Close off the drilled cross holes in the cooling circuit of a motor spindle. Each of the two holes starts on the outside of the alloy steel housing, a 120 mm cylinder, and crosses a lengthwise water duct. Both mouths end up inside the headstock bore, so a leak there would go unseen.

Depths are measured along the hole's axis from the cylinder's surface:

- Seat: reamed 6 mm, smooth, straight to 3 mm deep. Below that a 118 degree cone narrows it to the 5 mm cross hole.
- Water duct: its near side is 3.6 mm deep. Keep out of it.
- Outside: the headstock bore slides closely over the housing, so no point of the part may stand above the 120 mm cylinder.

The fluid is inhibited water-glycol at 3 bar, tested at 6 bar. The closure is permanent and is never opened for service. We need 600 a year.

At the 6 bar test, water pushes outwards with 0.6 MPa x 28.3 mm² = 17 N. A press fit holds that without a thread, so the part is a solid disc turned from bar; its tightness at 6 bar is to be tested. I use 303 stainless because one face stays wet for good and this grade turns easily.

The diameter is 6.03 mm, 0.03 mm tight in the seat. About 2.7 mm of straight side grips. Even at a contact pressure of only 50 MPa and a friction of 0.1, that holds 50 x 51 mm² x 0.1 = 255 N.

The length is 3 mm, with a 0.3 mm chamfer on the inner end. The chamfer starts the plug in its seat and also sets its depth: the reduced end stops on the cone with the outer face 0.17 mm down. A sharp end would stop at 3 mm, leaving the flat face's rim 0.08 mm proud of the curved housing. As drawn, the rim lies 0.09 mm below it, and the inner end stays 0.4 mm short of the duct.

CAD program (OpenSCAD, mm):

```openscad
// Water plug. z = 0 is its outer face, which ends up 0.17 mm below the housing's surface; -z points into the hole.

$fn = 96;

SEAT = 0.01;
WATER_PLUG = [6, 3];
CHAMFER = 0.3;

module plug(size) {
    r = (size[0] + 3 * SEAT) / 2;
    length = size[1];

    rotate_extrude()
        polygon([
            [0, -length],
            [r - CHAMFER, -length],
            [r, -length + CHAMFER],
            [r, 0],
            [0, 0]
        ]);
}

plug(WATER_PLUG);
```
